Two of these keep a 15 mm toothed belt on a small drive pulley, one at each end, so 10,000 are needed a year. Taking the end face of the pulley's toothed rim as datum, the rim is 30.7 mm across with grooves down to 26.4, and the belt's back stands about 1.7 mm above it; the pulley's hub goes on beyond the rim as a 25.96 mm seat, and its end is spread to 26.8 mm at 1 mm from the datum to hold the part. The nearest fixed housing is 7 mm away. The belt only brushes the part as it runs on, at up to 1,000 rpm.

The load is light and the shape is a thin dish, so it is stamped from 1 mm 5052-H32, which also fills the gap under the spread hub end.

The 26 mm bore fits the seat with 0.04 mm of play. It is pierced after the dishing, because forming would pull an earlier hole out of round. From the bore to 30 mm the flange is flat and lies on the ends of the teeth, which square it up when the hub is staked.

Outside that it leans away from the belt by 15°, so a belt that wanders is led back and does not meet a sharp edge. The rim is 35 mm across, 2.15 mm above the teeth and so a little above the belt's back. The flare reaches 1.7 mm from the rim's end, far from the housing.

The part in build123d (millimetres):

```python
"""Pulley flange."""

from math import hypot, radians, tan
from build123d import *

CHEEK_D, CHEEK_FLAT_D, CHEEK_BORE, CHEEK_T, CHEEK_FLARE = 35, 30, 26, 1, 15


def chamfered(corners):
    """(diameter, z) points of a turned outline; a third number in a corner is its chamfer."""
    points = []
    for k, (d, z, *chamfer) in enumerate(corners):
        if not chamfer:
            points.append((d, z))
            continue
        for near in (corners[k - 1], corners[(k + 1) % len(corners)]):
            share = chamfer[0] / hypot((near[0] - d) / 2, near[1] - z)
            points.append((d + (near[0] - d) * share, z + (near[1] - z) * share))
    return points


def half_section(outside, bore=None):
    """The section of a turned piece; outside and bore are both listed from front to rear."""
    bore = bore or [(0, outside[0][1]), (0, outside[-1][1])]
    with BuildSketch(Plane.XZ) as section:
        Polygon(*[(d / 2, z) for d, z in chamfered(outside + bore[::-1])], align=None)
    return section.sketch


CHEEK_RISE = (CHEEK_D - CHEEK_FLAT_D) / 2 * tan(radians(CHEEK_FLARE))

with BuildPart() as flange:
    belt_side = [(CHEEK_BORE, 0), (CHEEK_FLAT_D, 0), (CHEEK_D, CHEEK_RISE)]
    revolve(half_section(belt_side, [(d, z + CHEEK_T) for d, z in belt_side]), Axis.Z)

result = flange.part
```
